A plate evaporator of 10.5 kg, with about 2 litres of water in it, has to be held upright above a pump in a chiller that rolls on castors. Taking the deck and the upright plane of the evaporator's stud shoulders as datum, its two M8 studs lie on the centre line at 465 and 705 mm, its centre of mass is 58 mm in front of the plane, two M6 nuts in the deck lie 19 mm behind it and 40 mm to either side, and a fixed tab offers a screw hole 22 mm behind it, 719 mm up and 68 mm to one side. The pump motor draws air through its end, 14.5 mm in front of the plane, 90 mm up and 19 mm off centre away from the tab, two cables come down that same side, the condenser begins 59.5 mm behind the plane, and 400 stands are built a year.

The evaporator hangs in front of its support, so the stand must carry weight and resist leaning. I fold a channel from 3 mm galvanised sheet, laser cut and bent, which needs no special tool at 400 a year. It is 136 mm wide with 38 mm flanges that stand on the deck and take the weight down directly.

A 110 mm foot is folded back between the flanges for the two M6 bolts. The load lies outside this foot, so the top is screwed to the tab: 123 N × 58 mm / 719 mm makes only 10 N there, but without it the thin foot would have to take all the bending.

A 90 mm hole in the web lets air through to the pump motor, which the sheet would otherwise hinder from 14.5 mm away. In the flange beside the cables, four pairs of slots at 145 mm spacing take cable ties, so no separate clips are needed.

The model, in build123d:

```python
"""Evaporator stand."""

from build123d import *

NX = (-1, 0, 0)
UP = (0, 0, 1)
CUT = Mode.SUBTRACT
CLEAR_M6 = 7
CLEAR_M8 = 9
CLEAR_SCREW = 4.8
STAND_T = 3
CASTOR_H, BASE_H = 105, 45
DECK = CASTOR_H + BASE_H
EVAP_X, EVAP_Y, EVAP_Z = -256, 251, 715
EVAP_DEEP = 94
FOAM = 10
EVAP_STUDS = (-100, 140)
TIE_T = 1.5
STAND_X = EVAP_X - EVAP_DEEP - FOAM - TIE_T
STAND_W, STAND_LEG, STAND_H, STAND_FOOT, STAND_VENT = 136, 38, EVAP_Z + EVAP_STUDS[1] + 30 - DECK, (110, 34), 90
STAND_BOLTS = [(STAND_X - 19, EVAP_Y + y) for y in (-40, 40)]
STAY_SCREW = (-22, STAND_H - 16)
PUMP = (-103, 232, 240)
STAND_TIES, STAND_TIE_X, STAND_BRIDGE, STAND_SLOT = (705, 560, 415, 270), STAND_X - 22, 8, (4, 7)  # pairs of slots for cable ties in the stand's flange


def outline(*points):
    """A closed outline through (x, y) or (x, y, corner radius)."""
    with BuildSketch() as sketch:
        with BuildLine():
            Polyline(*[p[:2] for p in points], close=True)
        make_face()
        for p in points:
            if len(p) > 2:
                fillet(sketch.vertices().sort_by_distance((*p[:2], 0))[0], p[2])
    return sketch.sketch


def folded(t, *line):
    """The section of a sheet that lies to the left of the line, bent to an inside radius of one thickness."""
    points = [Vector(p) for p in line]
    lefts = [(b - a).normalized().rotate(Axis.Z, 90) for a, b in zip(points, points[1:])]
    face, back = [], []
    for p, before, after in zip(points, [lefts[0], *lefts], [*lefts, lefts[-1]]):
        q, turn = p + (before + after) * (t / (1 + before.dot(after))), before.cross(after).Z
        on_face, on_back = ((), ()) if abs(turn) < 1e-6 else ((2 * t,), (t,)) if turn > 0 else ((t,), (2 * t,))
        face.append((p.X, p.Y, *on_face))
        back.append((q.X, q.Y, *on_back))
    return outline(*face, *back[::-1])


def prism(sketch, plane, start, end, mode=Mode.ADD):
    extrude(plane.offset(start) * sketch, end - start, dir=plane.z_dir, mode=mode)


def circles(d, spots=((0, 0),), bore=0):
    with BuildSketch() as sketch:
        with Locations(*[s[:2] for s in spots]):
            Circle(d / 2)
            if bore:
                Circle(bore / 2, mode=CUT)
    return sketch.sketch


def oblongs(w, h, r=0, spots=((0, 0),)):
    with BuildSketch() as sketch:
        with Locations(*spots):
            RectangleRounded(w, h, r) if r else Rectangle(w, h)
    return sketch.sketch


def holes(d, spots, plane=Plane.XY, start=-5, end=5):
    prism(circles(d, spots), plane, start, end, CUT)


def flange(edge, out, back, width, reach, t):
    """Folds a flange toward out from the middle of an edge, between two reliefs; the sheet runs on toward back."""
    plane = Plane(edge, x_dir=out, z_dir=Vector(out).cross(Vector(back)))
    prism(outline((0, 0), (t, 0), (t, 3 * t), (0, 3 * t)), plane, -width / 2 - 1.5 * t, width / 2 + 1.5 * t, CUT)
    prism(folded(t, (0, 3 * t), (0, 0), (reach, 0)), plane, -width / 2, width / 2)


half, leg = STAND_W / 2, STAND_LEG
with BuildPart() as p:
    prism(folded(STAND_T, (-leg, -half), (0, -half), (0, half), (-leg, half)), Plane.XY, 0, STAND_H)
    flange((0, 0, 0), NX, UP, *STAND_FOOT, STAND_T)
    holes(CLEAR_M6, [(x - STAND_X, y - EVAP_Y) for x, y in STAND_BOLTS])
    holes(CLEAR_M8, [(0, EVAP_Z + z - DECK) for z in EVAP_STUDS], Plane.YZ)
    holes(CLEAR_SCREW, [STAY_SCREW], Plane.XZ.offset(-half))
    slots = [(STAND_TIE_X - STAND_X + s * (STAND_BRIDGE + STAND_SLOT[0]) / 2, z - DECK) for s in (-1, 1) for z in STAND_TIES]
    prism(oblongs(*STAND_SLOT, 1, slots), Plane.XZ.offset(half), -5, 5, CUT)
    holes(STAND_VENT, [(0, PUMP[2] - DECK)], Plane.YZ)  # air for the pump's motor

result = p.part
```
